- Watertight gearbox body on a hull crawler's lid, for a folding camera arm.
- Datum, mm: x forward of the shaft, y left of middle, z above lid.
- Shaft along y at z 27.5. Bushes: 14 outside, 7.5 long at y −21.5; 19 outside, 6 long at y 21.5.
- Worm wheel: 17.9 across, y −10.5 to 3.5, greased.
- Worm along x at z 14.7, 11.2 across. Rear bearing 19 x 6, front face x −17.5; front bush 9 x 5 from x 11. Worm and motor must come out rearwards.
- Motor hood on x −25.8, its opening 52 wide and 33.7 high about z 20.25: M3 at y ±34, z 5.25 and 35.25. Motor plate inside it: M2.5 at y ±13, z 9.2 and 20.2; 4 mm hole for the motor's lead at y 13.4, z 14.7.
- Lid: M4 from below at x −14.5 and 18.5, y ±19; 3 mm dowels (2, ±21); cable port 10 at (2.5, 12.25). Leads stay out of the grease.
- Angle probe 5 across at (10.25, 12.25), top z 31.
- M3 stud in the front at y −15, z 36, 4 deep.
- Arm slips at 3 N m. 30 m of sea; 20 a year.

Bearings, gears and seals all meet in this part, so I mill it from one block of 6061 and hard anodise it. The set-ups follow its faces: first the outside and the sole, then the hood's face with the worm's seats, then the bush seat on each side, and last the front with the stud's thread.

A gear bay of 21 x 18.1 mm opens in the sole, so the wheel goes in from below. Its roof is 3.5 mm thick and has a hole for a grease plug. Beside it runs a separate duct for the leads, over the lid's port, behind a 2.4 mm wall against the grease. A 1.5 mm wall would end the bay at y 7.5, and the port's mouth, which a chamfer widens to 11 mm, would reach 0.75 mm under it. So the bay ends at y 6.6, just clear of the worm's 13 mm bore, and I ask the lid's designer to make the port without that chamfer, which leaves 0.65 mm of lid between port and bay instead of 0.15 mm. The 14 mm shaft passes through the wall in a 14.5 mm bore, so the bay is packed by hand with a stiff grease (NLGI 2), which the narrow gap round the shaft holds back. The hole for the shaft's angle magnet, 8.2 mm across at y 9, would carry grease past that gap, so I ask the shaft's designer to fill it flush with epoxy.

The worm's bore steps from 19 to 13 to 9 mm, getting smaller forwards. The 11.2 mm worm passes the middle step, and can be taken out without opening the arm.

O-ring grooves surround the openings in the sole and the hood's face. The foot widens to 60 mm, which gives the four M4 threads and both dowel holes solid metal. A pocket above the worm, inside the hood's seal, saves weight.

The model, in build123d:

```python
"""Shoulder block, drawn in the hull's coordinates: the brief's datum lies at x = -14.5, z = 95."""

from build123d import *

PITCH = {2: 0.4, 2.5: 0.45, 3: 0.5, 4: 0.7, 5: 0.8, 6: 1, 8: 1, 12: 1.5, 34: 1}
LEAD_IN = 0.3
DOWEL_SLIP = 3.03
BEARINGS = {"6001": (12, 28, 8), "6901": (12, 24, 6), "6902": (15, 28, 7), "6802": (15, 24, 5), "698": (8, 19, 6), "687": (7, 14, 5)}
CUTTER_R = 3.3  # inside corners that a 6 mm end mill leaves
GROOVE_W = 2.0
GROOVE_H = 1.15
RIM_Z, LID_T = 89, 6
DECK_Z = RIM_Z + LID_T
BAY_R = 9.3
LID_PORT = (-12, 12.25)
WORM_Q = 12
SHOULDER = (-14.5, 122.5)
TOP_Z = 135.5
JOINT_X = -40.3
FLANGE_T = 5
FLANGE_W = 80
HOOD_MID = (DECK_Z + TOP_Z) / 2
HOOD_BAY = (52, 33.7, 71.5)  # width, height and depth
HOOD_SEAL = (HOOD_BAY[0] + 3, HOOD_BAY[1] + 3, BAY_R + 1.5)
HOOD_SCREWS = [(34 * i, 15 * j) for i in (-1, 1) for j in (-1, 1)]
BLOCK_FRONT, BLOCK_W, BLOCK_BLEND = 3.5, 43, 6.5
FOOT_FRONT, FOOT_W, FOOT_Z, FOOT_R = 17, 60, 107, 8
GEAR_BAY = (-25, -4, -11.5, 6.6, 132, 6.3)  # back, front, near and far side, roof and corner radius; the far side lies between the worm's bore and the lid's port
DUCT = (-23, -1, 6.5, 119)  # keeps the leads out of the gear bay: back, front, width and roof
PROBE_D = 5
PROBE_DEEP = 7
PROBE_AT = (DUCT[1] - DUCT[2] / 2, LID_PORT[1])
BLOCK_SCREWS = [(x, 19 * j) for x in (-29, 4) for j in (-1, 1)]
BLOCK_PINS = ((-12.5, -21), (-12.5, 21))
BLOCK_SEAL, BLOCK_SEAL_X = (49, 54, 7), -12.5
BLOCK_POCKET, BLOCK_POCKET_Z = (36, 9, 12.5), 126.5  # lightens it over the worm, inside the hood's seal: width, height and depth
BLOCK_PORT_Y, BLOCK_PORT_D = 13.4, 4  # way for the shoulder motor's lead
BLOCK_STUD = (-15, 131)
SHOULDER_M = 0.8
SHOULDER_N = 20
SHOULDER_C = SHOULDER_M * (SHOULDER_N + WORM_Q) / 2
SHOULDER_WORM_Z = SHOULDER[1] - SHOULDER_C
SHOULDER_SEATS = (-17.5, 11)
WORM_BUSH, WORM_WAY = (5, 9, 5), 13  # bore, outside and length; the bore that the worm passes
SHOULDER_PLATE_SCREWS = [(13 * i, 5.5 * j) for i in (-1, 1) for j in (-1, 1)]
PIVOT_D = 8
SHOULDER_D = 14
SEAL_BUSH, SHOULDER_BUSH = (PIVOT_D, 14, 7.5, 16), (SHOULDER_D, 19, 6, 22)  # acetal: bore, seat, length and flange


def turned(outside, inside=None):
    """A round piece about z from (diameter, z) corners of its outside and of its bore, both with z rising."""
    inside = inside or [(0, outside[0][1]), (0, outside[-1][1])]
    with BuildPart() as piece:
        with BuildSketch(Plane.XZ):
            Polygon(*[(d / 2, z) for d, z in [*outside, *inside[::-1]]], align=None)
        revolve(axis=Axis.Z)
    return piece.part


def bored(*steps, lead=0.0, point=False):
    """A hole down from z = 0 in (diameter, depth) steps, with a chamfered mouth and a drill's point if asked."""
    first = steps[0][0]
    corners = [(first + 2 * lead, 0), (first, -lead)] if lead else [(first, 0)]
    for k, (d, depth) in enumerate(steps):
        corners += [(d, -steps[k - 1][1])] * (k > 0) + [(d, -depth)]
    d, z = corners[-1]
    return turned(corners[::-1], [(0, z - 0.3 * d * point), (0, 0)])


def tap_depths(d, grip):
    """How deep a blind hole is tapped and drilled for a screw that goes grip deep."""
    return round(grip + 1.6 * PITCH[d], 1), round(grip + 3.3 * PITCH[d], 1)


def tapped(d, grip):
    return bored(*zip((d, d - PITCH[d]), tap_depths(d, grip)), point=True)


def pinned(d, depth):
    """A blind reamed hole for a dowel."""
    return bored((d, depth + 0.3), (round(d - 0.2, 1), depth + 1), lead=LEAD_IN, point=True)


def cut(plane, spots, cutter):
    """Takes the cutter out of the piece being built, at each spot of a face."""
    with Locations(*[plane.location * Pos(*spot) for spot in spots]):
        add(cutter, mode=Mode.SUBTRACT)


def facing(way, at=0.0):
    """The face at a coordinate that looks along "+x", "-x", ...; its own x is the first of the other two axes."""
    normal = Vector(*[(way[1] == c) * (1 if way[0] == "+" else -1) for c in "xyz"])
    return Plane(Vector(*[at * (way[1] == c) for c in "xyz"]), (0, 1, 0) if way[1] == "x" else (1, 0, 0), normal)


def holes(way, at, spots, cutter):
    """Holes in that face, with spots given in the piece's own other two coordinates."""
    flip = -1 if way in ("-x", "+y", "-z") else 1
    cut(facing(way, at), [(a, flip * b) for a, b in spots], cutter)


def groove(size, width):
    """The plan of an O-ring's groove about a rounded rectangle."""
    length, across, r = size
    with BuildSketch() as plan:
        RectangleRounded(length + width, across + width, r + width / 2)
        RectangleRounded(length - width, across - width, r - width / 2, mode=Mode.SUBTRACT)
    return plan.sketch


back, front, near, far, roof, rounding = GEAR_BAY
cheek = JOINT_X + FLANGE_T
with BuildPart() as block:
    for top, nose, width, r in ((TOP_Z, BLOCK_FRONT, BLOCK_W, 2), (FOOT_Z, FOOT_FRONT, FOOT_W, FOOT_R)):
        with BuildSketch(Plane.XY.offset(DECK_Z)) as plan:
            with Locations((JOINT_X, 0)):
                Rectangle(FLANGE_T, FLANGE_W, align=(Align.MIN, Align.CENTER))
                Rectangle(nose - JOINT_X, width, align=(Align.MIN, Align.CENTER))
            fillet(plan.vertices().filter_by(lambda v: abs(v.X - cheek) < 0.01 and abs(abs(v.Y) - width / 2) < 0.01), BLOCK_BLEND)
            fillet(plan.vertices().group_by(Axis.X)[-1], r)
        extrude(amount=top - DECK_Z)
    with BuildSketch(Plane.XY.offset(DECK_Z)):
        with Locations(((back + front) / 2, (near + far) / 2)):
            RectangleRounded(front - back, far - near, rounding)
    extrude(amount=roof - DECK_Z, mode=Mode.SUBTRACT)
    with BuildSketch(Plane.XY.offset(DECK_Z)):
        with Locations((sum(DUCT[:2]) / 2, LID_PORT[1])):
            SlotOverall(DUCT[1] - DUCT[0], DUCT[2])
    extrude(amount=DUCT[3] - DECK_Z, mode=Mode.SUBTRACT)
    holes("-z", DUCT[3], [PROBE_AT], bored((PROBE_D, PROBE_DEEP)))
    extrude(groove(BLOCK_SEAL, GROOVE_W).moved(Pos(BLOCK_SEAL_X, 0, DECK_Z)), GROOVE_H, mode=Mode.SUBTRACT)
    extrude(Plane.YZ.offset(JOINT_X) * Pos(0, HOOD_MID) * groove(HOOD_SEAL, GROOVE_W), GROOVE_H, mode=Mode.SUBTRACT)
    with BuildSketch(Plane.YZ.offset(JOINT_X)):
        with Locations((0, BLOCK_POCKET_Z)):
            RectangleRounded(*BLOCK_POCKET[:2], CUTTER_R)
    extrude(amount=BLOCK_POCKET[2], mode=Mode.SUBTRACT)
    rear, ahead = (SHOULDER[0] + z - JOINT_X for z in SHOULDER_SEATS)
    holes("-x", JOINT_X, [(0, SHOULDER_WORM_Z)], bored((BEARINGS["698"][1], rear), (WORM_WAY, ahead), lead=LEAD_IN))
    holes("-x", JOINT_X + rear, [(0, SHOULDER_WORM_Z)], bored((WORM_WAY, 1), lead=LEAD_IN))
    holes("-x", JOINT_X + ahead, [(0, SHOULDER_WORM_Z)], bored(WORM_BUSH[1:], lead=LEAD_IN))
    holes("-x", JOINT_X, [(y, SHOULDER_WORM_Z + z) for y, z in SHOULDER_PLATE_SCREWS], tapped(2.5, 6))
    holes("-x", JOINT_X, [(y, HOOD_MID + z) for y, z in HOOD_SCREWS], bored((3, FLANGE_T + 5)))
    holes("-x", JOINT_X, [(BLOCK_PORT_Y, SHOULDER_WORM_Z)], bored((BLOCK_PORT_D, DUCT[0] + DUCT[2] - JOINT_X)))
    holes("-y", -BLOCK_W / 2, [SHOULDER], bored((SEAL_BUSH[1], BLOCK_W / 2), lead=0.5))
    holes("+y", BLOCK_W / 2, [SHOULDER], bored((SHOULDER_BUSH[1], SHOULDER_BUSH[2] + 0.3), (SHOULDER_D + 0.5, BLOCK_W / 2), lead=0.5))
    holes("-z", DECK_Z, BLOCK_SCREWS, tapped(4, 6))
    holes("-z", DECK_Z, BLOCK_PINS, pinned(DOWEL_SLIP, 5.2))
    holes("+z", TOP_Z, [(SHOULDER[0], 0)], bored((5, TOP_Z - roof)))  # grease plug
    holes("+x", BLOCK_FRONT, [BLOCK_STUD], tapped(3, 4))

result = block.part
```
